- Rear foot of a jumping toy car: it pushes off the floor and props the car up while driving.
- Datum: the foot's front face for y (rearward), the rods' axes for z, the middle for x.
- Two 6 mm rods at x = ±16 enter 7 mm deep. Each has a 1.6 mm cross pilot at y = 3.5.
- A link pulls the foot forward with up to 96 N. It is 3 mm thick, has a 4.25 mm eye at y = 4 with its underside at z = 9.3, and must swing 3 degrees.
- Rubber pad: a cap with a round-ended bore 7.26 mm across, the centre of its round end at y = 4, z = -9.8. It passes on the jump's thrust, about 96 N.
- Drawn in, the front edge just enters an opening 42 mm wide, from z = -5 to 5.
- It is thrown at each jump, so low mass matters.
- When it finds no floor, buffers stop the two rods at some 650 N each. The link, 4.3 g, is then stopped through the foot.
- 100,000 a year.

Light and stiff are both wanted, so I mould it in glass-filled PA6 as a hollow bar, open on top, with walls of about 1.2 mm round its pockets. It is 40.8 mm wide and 8.9 mm high, which suits the opening.

The link's pull and the floor's push meet at y = 4, so one column stands there. Above, a 7.8 mm tower ends in a 5 mm spigot, 0.1 mm taller than the link, so that a washer-head screw holds the link without clamping it. For the link's pull alone a 4 mm spigot would do: 96 N × 1.5 mm gives about 24 MPa at its root. A shot without a floor is far worse: the link is 4.3 g of the 12 g or so that the buffers stop with 1300 N, so it pushes on the spigot with some 470 N, which would give about 115 MPa in a 4 mm spigot. Moist PA6-GF30 breaks at about 110 MPa. At 5 mm the spigot's root bears about 58 MPa. The tower's root is then the weakest section, with 72 MPa; a 7.2 mm tower would have 93 MPa there. The spigot needs a wider eye than the link's 4.25 mm, so I ask the link's designer for 5.25 mm. The screw's washer head is 6 mm across and still overlaps that eye by about 0.4 mm all round. Below, a 7.2 mm round-ended post fills the pad, which is glued on. The column is cored to 3.6 mm from below to keep the section even.

Two slides form the rods' sockets. Each rod is held by a 2 × 10 screw that passes through both walls of its socket, so the screw is supported at both ends.

The part in OpenSCAD (millimetres):

```openscad
// Foot. Each rod's screw passes both walls of its socket. The post above the pad takes the jump's thrust.
// Sizes count from the middle of the car's axle: the foot's front face lies at y = 82, the rods' axes at z = -4.

$fn = 96;
eps = 0.01;

DRAFT = 1;
PIN_DRAFT = 0.6;
INSIDE_R = 0.6;
SIDES = [1, -1];  // left, right
// for 2 mm tapping screws
LARGE_HOLE = 2.2;
LARGE_PILOT = 1.6;
LARGE_BOSS = 4;
ROD_X = 16;
ROD_Z = -4;
ROD_D = 6;
SLIDE_PLAY = 0.25;
CAM_Z = 2.2;
CAM_T = 2.6;
CAM_TOP = CAM_Z + CAM_T;
LINK_Z = CAM_TOP + 0.5;
LINK_T = 3;
FOOT_Y = 82;
FOOT_Z = [-8.5, 0.4];
FOOT_X = 20.4;
FOOT_WALL = 1.2;
SOCKET_DEPTH = 7;
ROD_SCREW_L = 10;
TOWER_Y = 86;
TOWER_D = 7.8;
TOWER_SPIGOT = 5;  // it stops the link in a shot without a floor; the link's eye, now 4.25, must become 0.25 wider than this
PAD_Z = -13.8;
PAD_POST = 7.2;
PAD_CORE = 3.6;

ROD_END = FOOT_Y + SOCKET_DEPTH;
ROD_SCREW_Y = FOOT_Y + SOCKET_DEPTH / 2;
TOWER_TOP = LINK_Z + LINK_T + 0.1;

bottom = FOOT_Z[0];
top = FOOT_Z[1];
heel = ROD_END + FOOT_WALL + 0.2;
inner = ROD_X - ROD_D / 2 - FOOT_WALL;
screw_end = top - ROD_SCREW_L - 0.5;

function slope(height, draft = DRAFT) = abs(height) * tan(draft);

// A convex outline at z0, drawn up to z1; its sides lean in by the draft.
module prism(points, z0, z1, draft = DRAFT) {
    hull() {
        translate([0, 0, z0])
            linear_extrude(height = eps)
                polygon(points);
        translate([0, 0, z1 - eps])
            linear_extrude(height = eps)
                offset(delta = -slope(z1 - z0, draft))
                    polygon(points);
    }
}

// A round post or hole, d across at z0, that narrows toward z1.
module boss(d, z0, z1, draft = PIN_DRAFT) {
    translate([0, 0, z0])
        mirror([0, 0, z1 < z0 ? 1 : 0])
            cylinder(h = abs(z1 - z0), r1 = d / 2, r2 = d / 2 - slope(z1 - z0, draft));
}

// Each shape and its mirror image on the other side of the body.
module both() {
    children();
    mirror([1, 0, 0]) children();
}

// The pocket between the tower and a socket, open at the top, with round corners and floor edges.
module hollow() {
    x0 = TOWER_D / 2 - 0.6;
    y0 = FOOT_Y + FOOT_WALL;
    y1 = heel - FOOT_WALL;
    ball_z = bottom + FOOT_WALL + INSIDE_R;
    inset = INSIDE_R + slope(top - ball_z, PIN_DRAFT);
    hull() {
        translate([0, 0, top])
            linear_extrude(height = eps)
                offset(r = INSIDE_R) offset(delta = -INSIDE_R)
                    translate([x0, y0]) square([inner - x0, y1 - y0]);
        for (x = [x0 + inset, inner - inset], y = [y0 + inset, y1 - inset])
            translate([x, y, ball_z]) sphere(r = INSIDE_R);
    }
}

module foot_sockets(front = FOOT_Y - 1) {
    radius = (ROD_D + SLIDE_PLAY) / 2;
    for (s = SIDES)
        translate([s * ROD_X, 0, ROD_Z])
            rotate([-90, 0, 0])
                rotate_extrude()
                    polygon([
                        [0, front], [radius + 0.3, front], [radius + 0.3, FOOT_Y],
                        [radius + 0.03, FOOT_Y + 0.3], [radius - 0.04, ROD_END], [0, ROD_END]
                    ]);
}

// The round-ended post under the foot.
module pad_post() {
    radius = PAD_POST / 2;
    post_top = bottom + eps;
    rotate_extrude()
        polygon(concat(
            [for (a = [-90 : 3.75 : 0]) [radius * cos(a), PAD_Z + radius * sin(a)]],
            [[radius + slope(post_top - PAD_Z), post_top], [0, post_top]]
        ));
}

module foot() {
    difference() {
        union() {
            difference() {
                prism([
                    [FOOT_X - 1, FOOT_Y], [FOOT_X, FOOT_Y + 1], [FOOT_X, heel - 1], [FOOT_X - 1, heel],
                    [1 - FOOT_X, heel], [-FOOT_X, heel - 1], [-FOOT_X, FOOT_Y + 1], [1 - FOOT_X, FOOT_Y]
                ], bottom, top, PIN_DRAFT);
                both() hollow();
            }
            translate([0, TOWER_Y, 0]) {
                boss(TOWER_D, bottom, LINK_Z);
                boss(TOWER_SPIGOT, LINK_Z - eps, TOWER_TOP, 1.5);
                pad_post();
            }
            for (s = SIDES)
                translate([s * ROD_X, ROD_SCREW_Y, 0])
                    boss(LARGE_BOSS + 0.4, bottom + eps, screw_end, 3);
        }
        translate([0, TOWER_Y, 0]) {
            boss(PAD_CORE, PAD_Z - PAD_POST / 2 - eps, 0.8);
            boss(LARGE_PILOT, TOWER_TOP + eps, TOWER_TOP - 6.5);
        }
        foot_sockets();
        for (s = SIDES)
            translate([s * ROD_X, ROD_SCREW_Y, 0]) {
                boss(LARGE_HOLE - 0.1, ROD_Z, top + eps, 0);
                boss(LARGE_PILOT, ROD_Z, screw_end - eps, 0);
            }
    }
}

foot();
```
